Half of a conveyor deck's outside: one long side, part of the top, and round both corners. Datum: middle of the long side's outer face, at its lower rim; y inward, z up. The top is at z = 115.

- End walls: outer faces at x = ±323, give or take 1; M4 threads at y = 37, z = 28 and 48. Their top lips, flush with the top, begin at x = ±272. Rails for a 600 kg rack stand on the lips and reach from x = ±287 out to ±347, over the cover's corners and returns.
- Beams under the top: surface z = 113, M4 at (±200, 102).
- A centre plate begins at y = 128.5.
- Belt tracks fill x = ±214 to ±270 from y = 19.5 inward.
- A stop, 80 wide, works behind the side at x = 0. Its blade passes through the top at y = 7 to 11, and its yoke sinks to z = 66.
- Sensors look out at (−74, z = 56), 8 across, and (106, z = 24), 40 x 30.
- A fixed cover lies 3 below the rim.
- 400 a year.

The cover carries no goods, so 2 mm DC01 is enough. One laser-cut blank with three bends forms side, top and two returns, with no welds to dress before powder coating.

The returns are 56 deep and stand 1 off the end walls. That play absorbs the frame's tolerance and is shimmed at the screws. The top strip is 542 wide and stops 1 short of the walls' lips, so whatever stands on the lips doesn't press on it. The returns and the side beyond x = ±273 end 1 lower, at z = 114: at 115 they would lie right against the undersides of the rails and could take part of the rack's weight.

It ends at y = 125.5, leaving a 3 mm seam. Beside each belt track it is cut back to x = 212, and the cut begins at y = 19.

The stop gets a notch 84 wide, from z = 64 up and 19 into the top. A 30 x 13 slot and a 43 x 33 window serve the sensors. All screw holes are 5.5 for M4, so the cover can be set square.

The part in OpenSCAD (millimetres):

```openscad
// Deck cover. The skirt's outer face is y = 0; its top strip and two returns fold towards +y.

$fn = 96;
eps = 0.01;

CLEAR_5 = 5.5;
SKIN = 2;  // covers
DECK_X = 326;
DECK_Y = 287;
SKIRT_Z = 330;
DECK_TOP = 445;
DECK_H = DECK_TOP - SKIRT_Z;
DECK_WALL_LIP = 272;
DECK_SEAM_Y = 160;
DECK_SEAM = 3;
DECK_PLATE_X = 212;
DECK_SCREW_X = 200;
DECK_SCREW_OFF = 25;
DECK_RETURN = 56;
DECK_RETURN_Y = 250;
DECK_RETURN_ZS = [358, 378];
RAIL_GAP = 1;  // between the rails and the returns and side's ends under them
STOP_NOTCH = 84;
STOP_NOTCH_Z = 394;
TRACK_END = 268;
GAP_SLOT = [30, 13];
GAP_AT = [-74, 386];
LINK_WINDOW = [43, 33];
LINK_AT = [106, 354];

t = SKIN;
lip = DECK_WALL_LIP - 1;
reach = DECK_Y - DECK_SEAM_Y - DECK_SEAM / 2;
under_rail = DECK_H - RAIL_GAP;

// A rectangle with its low corner at the origin and its corners rounded by r.
module rounded(size, r) {
    translate([r, r]) offset(r = r) square([size[0] - 2 * r, size[1] - 2 * r]);
}

// Section of a sheet bent at the origin, with legs along +x and +y and inside radius t.
module bend(legs) {
    intersection() {
        square(legs);
        difference() {
            rounded(2 * legs, 2 * t);
            translate([t, t]) rounded(2 * legs, t);
        }
    }
}

module skirt() {
    difference() {
        linear_extrude(under_rail)
            for (s = [0, 1]) mirror([s, 0])
                translate([-DECK_X, 0]) bend([DECK_X + 1, DECK_RETURN]);
        translate([-lip - t, -eps, DECK_H - 3 * t])
            cube([2 * (lip + t), t + 2 * eps, 3 * t + eps]);
    }
}

module top_strip() {
    rotate([90, 0, 90])
        linear_extrude(2 * lip, center = true)
            translate([0, DECK_H]) mirror([0, 1]) bend([reach, DECK_H / 2]);
}

difference() {
    union() {
        skirt();
        top_strip();
    }

    // strip's ends, beside the plate
    for (s = [0, 1]) mirror([s, 0, 0])
        translate([DECK_PLATE_X, DECK_Y - TRACK_END, DECK_H - t - eps])
            cube([lip - DECK_PLATE_X + eps, reach, t + 2 * eps]);

    // stop notch
    translate([-STOP_NOTCH / 2, -eps, STOP_NOTCH_Z - SKIRT_Z])
        cube([STOP_NOTCH, DECK_Y - TRACK_END + eps, DECK_TOP - STOP_NOTCH_Z + eps]);

    // gap slot and link window
    translate([0, t + eps, 0]) rotate([90, 0, 0]) linear_extrude(t + 2 * eps) {
        translate([GAP_AT[0], GAP_AT[1] - SKIRT_Z])
            hull() for (s = [-1, 1])
                translate([s * (GAP_SLOT[0] - GAP_SLOT[1]) / 2, 0]) circle(d = GAP_SLOT[1]);
        translate([LINK_AT[0], LINK_AT[1] - SKIRT_Z] - LINK_WINDOW / 2)
            rounded(LINK_WINDOW, 5);
    }

    // screws in the top strip
    for (x = [-DECK_SCREW_X, DECK_SCREW_X])
        translate([x, DECK_Y - DECK_SEAM_Y - DECK_SCREW_OFF, DECK_H - t - eps])
            cylinder(d = CLEAR_5, h = t + 2 * eps);

    // screws in the returns
    for (z = DECK_RETURN_ZS)
        translate([0, DECK_Y - DECK_RETURN_Y, z - SKIRT_Z])
            rotate([90, 0, 90])
                cylinder(d = CLEAR_5, h = 2 * (DECK_X + eps), center = true);
}
```
